A rotary indexing dial turns above an oil-filled housing, and a bundle of services 65 mm across rises through its middle. This part lines that passage and keeps the oil out of it. Heights count from the machine base.

- Dial: ground bore of 90 mm from height 133 to 178.3; the part turns with it and must not creep or leak.
- Rotary seal in the housing floor: 90 x 110 x 12 mm, from height 10.5 to 22.5, pushed on over the lower end.
- Housing floor: 98 mm hole from height 22.5 to 30.
- Stay above the base surface and no higher than the dial's top.
- Oil stands at height 70. The dial averages 5 rpm, with peaks of 11 rpm.
- 300 a year.

The seal and the dial both ask for 90 mm outside, and the services need 65 mm inside. A bore of 76.2 mm leaves a 6.9 mm wall, stiff enough to press and grind. I turn it from C45 tube, 171.3 mm long, so it starts 7 mm above the base and ends flush with the dial's top.

The top 44 mm is ground to 90.09 mm. That 0.09 mm of interference holds the tube and closes the joint against oil without a screw or an O-ring. The lower end has a ground land up to 20 mm from its end, where the seal's lip runs, and a taper over the first 4 mm, which keeps the lip from being cut when the seal is pushed on. It starts at 85.5 mm, 4.5 mm under the land, the least that seal makers ask for on a 90 mm shaft. From 87 mm, only 3 mm under, the lip could catch on the end.

Between the two seats the outside drops to 89 mm. Nothing touches it there, so it stays as turned. Both seats are ground in one holding, which keeps the seal land true to the dial. Oiled black oxide protects the rest.

CAD program (FreeCAD, mm):

```python
"""Centre tube; z = 0 is its lower end, 7 mm above the machine base."""

import FreeCAD as App
import Part
from FreeCAD import Vector

PRESS = 0.09  # on a ground tube in a ground bore
EDGE = 0.5
TUBE_SEAL = (90, 110, 12)
DIAL_TOP = 173.8
PILOT_H = 4.5
HOLLOW_Z = 133
TUBE_BORE = 76.2
TUBE_Z, TUBE_LAND = 7, 20  # lower end, and the length that is ground for the seal
LIP_TAPER = 4.5  # off the land's diameter at the lower end, so that the seal's lip slides on uncut


def turned(*points):
    """Revolves an outline of (radius, z) about z."""
    outline = Part.makePolygon([Vector(x, 0, z) for x, z in points + points[:1]])
    return Part.Face(outline).revolve(Vector(0, 0, 0), Vector(0, 0, 1), 360)


length, seat, bore = DIAL_TOP + PILOT_H - TUBE_Z, HOLLOW_Z - TUBE_Z, TUBE_BORE / 2
r, tight = TUBE_SEAL[0] / 2, (TUBE_SEAL[0] + PRESS) / 2
tube = turned((bore + EDGE, 0), (r - LIP_TAPER / 2, 0), (r, 4), (r, TUBE_LAND), (r - EDGE, TUBE_LAND + 2), (r - EDGE, seat - 1), (tight, seat + 1),
              (tight, length - EDGE), (tight - EDGE, length), (bore + EDGE, length), (bore, length - EDGE), (bore, EDGE))

result = tube
Part.show(result)
```
